At the front of an actuator's 60 mm square tube, a 28 mm rod slides out through this cap. Taking the tube's end face and axis as datum, the tube offers a 45 mm H8 bore and M6 threads on a 47 mm square. The cap holds a plain bush, 32 mm outside and 15 mm long, and a wiper 36 mm across and 4.5 mm long. A rubber ring, 42 mm outside and 34.2 mm inside, strikes it 4 mm inside the tube with up to 2.2 kN. A 34 mm nose inside that ring may then reach 4 mm ahead of the datum. The rod puts 130 N sideways on the bush. Spanner flats on the rod come back to 29 mm ahead of the datum, and nothing may stand beyond that. Dust protection is IP40; the yearly need is 400.

Bush and tube bore must share one axis, so a single milled piece of 6061 carries both the bush seat and a 44.96 mm spigot. The spigot is 4 mm long, and its end face is the stop for the rubber ring.

The length adds up from inside: a 35 mm recess reaching 4 mm past the datum for the nose, 15 mm for the bush, 4.5 mm for the wiper and a 1.5 mm lip, 25 mm in all. The wiper's groove opens into the bush seat. The wiper goes in from the tube side, and the pressed bush then shuts it in.

M6 heads are 6 mm high and would reach 31 mm on a flat face, so they sink into recesses 6.5 mm deep. The rod passes the lip through a 29 mm hole and touches only bush and wiper. Side load on the bush is 130 / (28 x 15) = 0.3 MPa.

CAD program (FreeCAD, mm):

```python
"""Front cap."""

import FreeCAD as App
import Part
from FreeCAD import Vector

WIDTH = 60
CAP_T = 25
CAP_BEVEL = 1
LEAD_IN = 0.5
CLEAR = {3: 3.4, 4: 4.5, 5: 5.5, 6: 6.6}
COUNTERBORE_D, HEAD_RECESS = 10.5, 6.5
TIE_SQUARE = 47
SPIGOT_D = 44.96
FRONT_SPIGOT = 4
SKIRT_BORE = 35
CAP_BORE = 29
CAP_RECESS = 4
BUSH_SEAT = 32
BUSH_L = 15
WIPER_D = 36
WIPER_L = 4.5


def square(side):
    return [(i * side / 2, j * side / 2) for i, j in ((1, 1), (-1, 1), (-1, -1), (1, -1))]


def rims(part, d, *levels):
    """The full circles of that diameter at these heights."""
    circles = [e for e in part.Edges if isinstance(e.Curve, Part.Circle) and len(e.Vertexes) == 1]
    return [e for e in circles if abs(2 * e.Curve.Radius - d) < 1e-4 and any(abs(e.Curve.Center.z - z) < 1e-4 for z in levels)]


cap = Part.makeBox(WIDTH, WIDTH, CAP_T, Vector(-WIDTH / 2, -WIDTH / 2, 0))
cap = cap.makeChamfer(CAP_BEVEL, [e for e in cap.Edges if abs(e.BoundBox.ZLength - CAP_T) < 1e-3])
cap = cap.fuse(Part.makeCylinder(SPIGOT_D / 2, FRONT_SPIGOT, Vector(0, 0, -FRONT_SPIGOT))).removeSplitter()

cuts = [
    Part.makeCylinder(SKIRT_BORE / 2, FRONT_SPIGOT + CAP_RECESS, Vector(0, 0, -FRONT_SPIGOT)),
    Part.makeCylinder(BUSH_SEAT / 2, FRONT_SPIGOT + CAP_RECESS + BUSH_L, Vector(0, 0, -FRONT_SPIGOT)),
    Part.makeCylinder(WIPER_D / 2, WIPER_L, Vector(0, 0, CAP_RECESS + BUSH_L)),  # groove for the wiper
    Part.makeCylinder(CAP_BORE / 2, FRONT_SPIGOT + CAP_T, Vector(0, 0, -FRONT_SPIGOT)),
]
for x, y in square(TIE_SQUARE):
    cuts.append(Part.makeCylinder(CLEAR[6] / 2, CAP_T, Vector(x, y, 0)))
    cuts.append(Part.makeCylinder(COUNTERBORE_D / 2, HEAD_RECESS, Vector(x, y, CAP_T - HEAD_RECESS)))
for tool in cuts:
    cap = cap.cut(tool)
cap = cap.removeSplitter()

cap = cap.makeChamfer(LEAD_IN, rims(cap, SPIGOT_D, -FRONT_SPIGOT) + rims(cap, BUSH_SEAT, CAP_RECESS))

result = cap
Part.show(result)
```
